Half of a greased gearbox for a robot's wheel. Datum: wheel shaft, x forward, y up, depth from the seam.
1. The 5.4 mm shaft turns in this half, pressing 22 N, and stands 9 mm out of it. A gear hub on it ends at depth 1.8; gears reach 9.4 mm round it.
2. A 2 mm steel pin at (-11.25, 0) ends at depth 8. Its gear ends at 5.8 and reaches 6.95 mm round it.
3. The motor lies on the seam, x = -25.2 to -50.2, 20.1 mm across, 15.1 over flats parallel to the seam. Its front boss is 6.1 mm.
4. The other half has holes 1.6 mm wide, 2.5 deep, at (8.1, ±8.05) and (-7, ±9.3). Its 1.7 mm tapping screws stand out 4.1 mm at (-23, ±5.2).
5. M3 screws pass at (-20.5, ±8.5). A hanger lies at depth 9.4, a deck at y = 11.25.
6. A strap at depth 8.8, 0.9 thick, pulls rearward from x = -30.8 through a 4 mm wide window.
7. 20,000 a year.

Everything in this half can be formed square to the seam, so it is one ABS moulding from a plain two-part tool, with 1.2 mm walls, 1.05 mm round the motor, and 1 degree of draft. The posts under the pegs are solid, 3.7 mm thick, and may leave shallow sinks in the outer face, where nothing bears. So may the posts of the tapping screws, 5.7 mm thick and solid for 3.3 mm behind the pilot holes. The hanger lies over those, but it rests on the face round them, so a shallow hollow does not tilt it.

The shaft runs directly in a boss that starts at depth 1.95, 0.15 mm behind the gear hub, and goes through to the outside. Over 7.45 mm of length, 22 N presses with only 0.55 MPa, so no bush is needed.

The pin's socket tapers and closes on the pin at its floor, with a lead-in at its mouth. Four pegs, 1.5 mm thick and 2 long, locate the other half. The tapping screws bite in 1.4 mm pilot holes, 6.1 mm deep, which leaves room for chips.

A cradle reaches back to x = -36.5 and holds the front 11.3 mm of the motor by its round and its flat. On it stands a hook 1.2 mm high, 0.3 more than the strap, with its rear edge bevelled so that the strap rides over.

The part in FreeCAD (millimetres):

```python
"""Inner case, its depth from the seam along +z. The heights of gears, pin and shaft count the other way: they are negative in this half."""

import math
import FreeCAD as App
import Part
from FreeCAD import Vector

SIDES = (1, -1)  # above the shaft, then below it
DRAFT, SEAT_DRAFT = 1, 0.6  # on walls; on shafts, bores and seats
CASE_W, CASE_T, CASE_FRONT, CASE_REAR, CASE_WALL, CASE_R = 22.5, 18.8, 11.3, -26.3, 1.2, 5
MOUNT_X, MOUNT_PITCH, MOUNT_D = -20.5, 17, 3.3  # the upper nut lies with a flat against the deck, which keeps it from turning
CRADLE_END, CRADLE_T, MOTOR_X, MOTOR_PLAY = -36.5, 17.6, -25.2, 0.1
HOOK_X = -32
HOOK_L = 2.4
HOOK_W = 3.6
STRAP_T = 0.9
CASE_SCREW_X, CASE_SCREW_Y, CASE_SCREW_SINK, CASE_SCREW_L = -23, 5.2, 1.5, 12
CASE_SCREW_PILOT = 1.4
MOUNT_HOLES, CASE_SCREWS = [(MOUNT_X, s * MOUNT_PITCH / 2) for s in SIDES], [(CASE_SCREW_X, s * CASE_SCREW_Y) for s in SIDES]
PEGS, PEG_D, PEG_H = [(8.1, 8.05), (8.1, -8.05), (-7, 9.3), (-7, -9.3)], 1.5, 2
SHAFT_D = 5.4
SHAFT_OUT = 10
RUN_PLAY = 0.12
END_PLAY = 0.15
THRUST_PLAY = 0.05
PIN_D = 2
PIN_Z = -8
PIN_PLAY = 0.01
PIN_FLOAT = 0.1
PIN_LEAD = 0.25
MODULE = 0.5
CROWN_PINION, IDLER_WHEEL = (9, 0.4, 0.95, 1.4), (36, -0.4, 1.2, 1.3)
PIN_X = -MODULE * (CROWN_PINION[0] + IDLER_WHEEL[0]) / 2
CROWN_Z = (-5.8, -3.95, -2.75, 1.35)  # hub, disc, its face, top of the pinion
IDLER_Z = (-1.8, -1.15, 0.85, 5.2)  # hub, wheel, its face, top of the pinion
SECOND_Z = (CROWN_Z[3] + END_PLAY, 3, 4.9, 7.5)
OUTPUT_Z = (IDLER_Z[3] + END_PLAY, SECOND_Z[3])
INNER_SOCKET = (THRUST_PLAY - CROWN_Z[0], PIN_FLOAT - PIN_Z)  # mouth and floor, from the seam
MOTOR_D = 20.1
MOTOR_FLATS = 15.1
MOTOR_L = 25
MOTOR_BOSS = 6.1
MOTOR_BOSS_H = 1.6


def discs(diameter, height, draft, places=((0, 0),), z=0):
    """Round posts or bores from z, up or down by height, that get thinner on the way."""
    length = abs(height)
    end = diameter / 2 - length * math.tan(math.radians(draft))
    way = Vector(0, 0, math.copysign(1, height))
    return [Part.makeCone(diameter / 2, end, length, Vector(x, y, z), way) for x, y in places]


def shaft_gain(z):
    """What the draft adds to the output shaft's thickness: nothing in the middle of the wheel's seat and of the inner bearing."""
    middle = CASE_T / 2 + SHAFT_OUT / 2 if z >= OUTPUT_Z[1] else (IDLER_Z[0] - CASE_T / 2) / 2
    return 2 * math.tan(math.radians(SEAT_DRAFT)) * math.copysign(1, middle) * (middle - z)


def case_outline(inset, rear, z):
    front, side, r = CASE_FRONT - inset, CASE_W / 2 - inset, CASE_R - inset
    x, y = front - r, side - r  # centre of the upper corner
    d = r * math.sqrt(0.5)
    return Part.Wire([
        Part.LineSegment(Vector(rear, -side, z), Vector(x, -side, z)).toShape(),
        Part.Arc(Vector(x, -side, z), Vector(x + d, -y - d, z), Vector(front, -y, z)).toShape(),
        Part.LineSegment(Vector(front, -y, z), Vector(front, y, z)).toShape(),
        Part.Arc(Vector(front, y, z), Vector(x + d, y + d, z), Vector(x, side, z)).toShape(),
        Part.LineSegment(Vector(x, side, z), Vector(rear, side, z)).toShape(),
        Part.LineSegment(Vector(rear, side, z), Vector(rear, -side, z)).toShape(),
    ])


def case_block(inset, rear, height):
    """The case outline, raised from the seam with draft."""
    d = height * math.tan(math.radians(DRAFT))
    return Part.makeLoft([case_outline(inset, rear, 0), case_outline(inset + d, rear + d, height)], True, True)


def barrel(start, end, height, draft, radius):
    """Half a cylinder along x with a flat at this height and drafted ends."""
    d = height * math.tan(math.radians(draft))
    points = [(start, 0), (end, 0), (end - d, height), (start + d, height), (start, 0)]
    profile = Part.Face(Part.makePolygon([Vector(x, -CASE_W, z) for x, z in points]))
    block = profile.extrude(Vector(0, 2 * CASE_W, 0))
    return block.common(Part.makeCylinder(radius, end - start + 2, Vector(start - 1, 0, 0), Vector(1, 0, 0)))


def motor_seat():
    # for the size 130 motor
    return barrel(MOTOR_X - MOTOR_L, MOTOR_X, (MOTOR_FLATS + MOTOR_PLAY) / 2, SEAT_DRAFT, (MOTOR_D + MOTOR_PLAY) / 2)


def case_half(way, shaft_boss, pin_boss):
    """What both halves share: the seam at z = 0, the floor above it, with bosses that end at these heights."""
    half, floor = CASE_T / 2, CASE_T / 2 - CASE_WALL
    cradle = barrel(CRADLE_END, MOTOR_X, CRADLE_T / 2, DRAFT, CASE_W / 2 - 0.1)

    room = case_block(CASE_WALL, MOTOR_X + CASE_WALL, floor)
    room = room.makeFillet(CASE_WALL / 3, [e for e in room.Edges if e.CenterOfMass.z > floor - 0.01])
    # posts round the screws and pegs
    corners = [(CASE_SCREW_X, s * MOUNT_PITCH / 2) for s in SIDES]
    posts = discs(MOUNT_D + 2 * CASE_WALL, -floor - 1, DRAFT, MOUNT_HOLES + CASE_SCREWS + corners, floor)
    posts += discs(PEG_D + 2 * 1.1, -floor - 1, DRAFT, PEGS, floor)
    posts += discs(SHAFT_D + 2 * (CASE_WALL + 0.1), shaft_boss - floor, DRAFT, z=floor)
    posts += discs(PIN_D + 2 * (CASE_WALL + 0.1), pin_boss - floor, DRAFT, [(PIN_X, 0)], floor)
    for post in posts:
        room = room.cut(post)

    case = case_block(0, CASE_REAR, half)
    case = case.makeChamfer(0.4, [e for e in case.Edges if e.CenterOfMass.z > half - 0.01])
    # hook for the strap
    hook = Part.makeBox(HOOK_L, HOOK_W, STRAP_T + 0.3, Vector(HOOK_X - HOOK_L / 2, -HOOK_W / 2, CRADLE_T / 2))
    hook = hook.makeChamfer(0.8, [
        e for e in hook.Edges
        if e.CenterOfMass.x < HOOK_X - HOOK_L / 2 + 0.01 and e.CenterOfMass.z > CRADLE_T / 2 + STRAP_T + 0.29
    ])
    case = case.fuse(cradle).fuse(hook).removeSplitter()
    case = case.cut(room).cut(motor_seat())
    boss_l = 2 * MOTOR_BOSS_H + 1
    case = case.cut(Part.makeCylinder((MOTOR_BOSS + MOTOR_PLAY) / 2, boss_l, Vector(MOTOR_X + boss_l / 2, 0, 0), Vector(-1, 0, 0)))
    bores = discs(SHAFT_D + shaft_gain(way * half) + RUN_PLAY + 2 * half * math.tan(math.radians(SEAT_DRAFT)), half, SEAT_DRAFT)
    bores += discs(MOUNT_D, half, SEAT_DRAFT, MOUNT_HOLES)
    for bore in bores:
        case = case.cut(bore)
    return case.removeSplitter()


def pin_socket(mouth, floor):
    """It closes on the gear pin at its floor, and has a lead-in at its mouth."""
    close = (PIN_D + PIN_PLAY) / 2
    wide = close + (floor - mouth) * math.tan(math.radians(SEAT_DRAFT))
    points = [(0, mouth), (wide + PIN_LEAD, mouth), (wide, mouth + PIN_LEAD), (close, floor), (0, floor), (0, mouth)]
    profile = Part.Face(Part.makePolygon([Vector(PIN_X + x, 0, z) for x, z in points]))
    return profile.revolve(Vector(PIN_X, 0, 0), Vector(0, 0, 1), 360)


shell, socket = case_half(-1, END_PLAY - IDLER_Z[0], INNER_SOCKET[0]), pin_socket(*INNER_SOCKET)
case = shell.cut(socket)
peg = Part.makeCylinder(PEG_D / 2, PEG_H, Vector(0, 0, -PEG_H))
peg = peg.makeChamfer(0.3, [e for e in peg.Edges if e.CenterOfMass.z < -PEG_H + 0.01])
case = case.multiFuse([peg.translated(Vector(x, y, 0)) for x, y in PEGS])
for pilot in discs(CASE_SCREW_PILOT, CASE_SCREW_L - CASE_T / 2 + CASE_SCREW_SINK + 2, SEAT_DRAFT, CASE_SCREWS):
    case = case.cut(pilot)

result = case.removeSplitter()
Part.show(result)
```
